- Connects a vacuum pump's outlet to the plant's backing line, which comes down from above.
- Datum: centre of the outlet pipe's upper end. The pipe is upright, 88.9 mm outside and 83 mm inside.
- Backing line: ISO-F 80 flange, 145 mm outside, with eight M8 bolts on a 125 mm circle. It seals on a flat, level face.
- An oil baffle 82.2 mm across is lifted out through this part for cleaning.
- Cooling tube is wound round the pipe, 105 mm across. Its top is 8.8 mm below the datum. Its upper end leaves outward under the flange and must pass between two bolts; the compression nut on it reaches to 5.8 mm below the datum.
- The pump's round body stands upright beside the pipe. The cooling tube on its wall comes within 73.9 mm of the pipe's axis.
- The M8 nuts sit underneath and need room for a spanner.
- Air pressure outside; vacuum and some oil vapour inside.
- 120 needed a year.

Bolt circle and face come from ISO-F 80: 145 mm outside, eight 9 mm holes on 125 mm. The bore is 83 mm, level with the pipe's, and lets the 82.2 mm baffle through. The rim clears the tube on the pump's body by 1.4 mm.

The flange is welded on with two holes astride the line to the pump's axis, 22.5° to each side. No bolt then faces the pump's body, and the cooling tube's end passes between two bolts.

The rim is 6 mm thick, half the standard's 12 mm, so bolts must be chosen to suit. To keep so thin a rim flat when they are tightened, a hub 6 mm high stands under it. Next to the pipe the flange is then 12 mm deep. The hub ends 2.8 mm above the cooling tube.

It tapers from 104 mm at the rim to 96 mm below. From bolt axis to hub there are 10.5 mm, and an M8 nut's corners reach 7.5 mm.

The hub is bored to 89.5 mm, so the pipe slips in and stops against the rim. That sets the flange's height before welding.

It is turned from S235 plate, which welds to the pipe. Welding pulls a thin rim out of flat, so the seal face is milled afterwards.

The model, in build123d:

```python
"""Outlet flange."""

from build123d import *

WELD_GAP = 0.3
RISER_D = 88.9
OUTLET_D = 145
OUTLET_BORE = 83
OUTLET_T = 6
OUTLET_PCD, OUTLET_HOLE, OUTLET_HOLES = 125, 9, 8
HUB_R, HUB_ROOT_R, HUB_H = 48, 52, 6  # keeps the thin flange flat under its bolts
UP = (Align.CENTER, Align.CENTER, Align.MIN)
DOWN = (Align.CENTER, Align.CENTER, Align.MAX)


def annulus(d, bore, h):
    with BuildPart() as part:
        Cylinder(d / 2, h, align=UP)
        Hole(bore / 2)
    return part.part


with BuildPart() as part:
    Cone(HUB_R, HUB_ROOT_R, HUB_H, align=DOWN)
    Hole(RISER_D / 2 + WELD_GAP)
    add(annulus(OUTLET_D, OUTLET_BORE, OUTLET_T))
    with PolarLocations(OUTLET_PCD / 2, OUTLET_HOLES, 180 / OUTLET_HOLES):
        Hole(OUTLET_HOLE / 2)

result = part.part
```
